At the lower end of the balancer, the ram needs an eye that swings on a fixed pin. Measure along the ram from the pin's axis.

The ram is a steel tube, 75.5 outside with a 4.7 wall, and starts at 115. The pin carries a sealed bearing, 35 x 72 x 28. Across the ram's middle plane it lies from 16 on the pin's root side to 12 on the open side. A 46 collar enters from the root side; a cap closes the open side, 23 out, with three M5 screws on an 86 circle.

Room is tight on one side. With the arm fully forward, a round cast wall of 258 radius stands beside the ram; its centre is 275 from the pin's axis, square to the ram. It ends 14 past the ram's middle plane, toward the open side, and its edge there is rounded to 32. Round the pin this wall is recessed to a radius of 56. The ram pulls with up to 21.2 kN. 500 a year, permanently joined.

It has to be welded to the ram, which rules out iron, so the eye is sand-cast in steel.

The wall shapes the neck. At a distance s from the pin, the room beside the ram's axis is √(275² + s²) − 258: 23 mm at 58, and 39 mm at 113. The neck therefore stays at 40 mm diameter up to 58, then widens evenly and reaches the tube's 75.5 mm only at 113. Beside a wall of the full 258 radius that would leave only about 2.5 mm, at 80 from the pin, where the neck's radius is 27.1: √((275 − 27.1)² + 80²) − 258. That is less than two sand castings can stray. But the wall's rounded edge lies beside the ram, and makes the gap about 5 mm or more all the way. The slim part still sees only 21,200 / 1,257 = 17 MPa.

At 115 the neck meets the tube for a butt weld. A short spigot, 1 mm clear of the tube's bore all round, enters it and locates it for welding.

The eye is 100 mm across and 46 mm wide. Its 72 mm bearing bore ends on a 62 mm shoulder, which also passes the pin's collar. Facing, boring and tapping take one set-up.

The part in OpenSCAD (millimetres):

```openscad
// Ram eye.

$fn = 180;

LEAD_IN = 1;
PITCH = 0.8;  // M5
ROD_BEARING = [35, 72, 28];
EYE_R = 50;
EYE_W = 46;
EYE_L = 115;
EYE_SHOULDER = 62;
EYE_BEARING_Z = -16;
CAP_CIRCLE = 86;
RAM_EYE_FLARE = 113;  // where the neck has grown to its tube's size; the ram's stays slim, to clear the round wall when the arm is fully forward
RAM_TUBE = [76.1, 5];
RAM_D = 75.5;
RAM_WALL = RAM_TUBE[1] - (RAM_TUBE[0] - RAM_D) / 2;

module circle_of(count, diameter, start = 0)
    for (k = [0 : count - 1])
        rotate(start + 360 * k / count) translate([diameter / 2, 0, 0]) children();

// A tapped hole. Its place is its mouth, with z out of the metal.
module hole_room(d, depth, pitch) {
    r = d / 2;
    core = (d - pitch) / 2;
    deep = depth + 3 * pitch;
    rotate_extrude() polygon([
        [0, -deep - core / tan(59)], [core, -deep],
        [core, -depth], [r, -depth], [r, 1], [0, 1]
    ]);
}

// The bearing's bore and the smaller one past its shoulder, from the machined face.
module seat_room() {
    bore = ROD_BEARING[1] / 2;
    shoulder = EYE_W / 2 - EYE_BEARING_Z;
    rotate_extrude() polygon([
        [0, 1], [bore + LEAD_IN, 1], [bore + LEAD_IN, 0], [bore, -LEAD_IN],
        [bore, -shoulder], [EYE_SHOULDER / 2, -shoulder],
        [EYE_SHOULDER / 2, -EYE_W - 1], [0, -EYE_W - 1]
    ]);
}

module eye_hub()
    rotate_extrude() polygon([
        [0, -EYE_W / 2], [EYE_R - 3, -EYE_W / 2], [EYE_R, 3 - EYE_W / 2],
        [EYE_R + 0.6, 0], [EYE_R, EYE_W / 2], [0, EYE_W / 2]
    ]);

// A cast eye whose neck is butt-welded to a tube.
module eye_skin(tube, wall, flare) {
    spigot = tube / 2 - wall - 1;
    eye_hub();
    rotate([0, 90, 0])  // z along the ram
        rotate_extrude() polygon([
            [0, 40], [20, 40], [20, 58], [tube / 2, flare], [tube / 2, EYE_L],
            [spigot, EYE_L], [spigot - 1, EYE_L + 15], [0, EYE_L + 15]
        ]);
}

difference() {
    eye_skin(RAM_D, RAM_WALL, RAM_EYE_FLARE);
    translate([0, 0, EYE_W / 2]) {
        seat_room();
        circle_of(3, CAP_CIRCLE, 60) hole_room(5, 13, PITCH);
    }
}
```
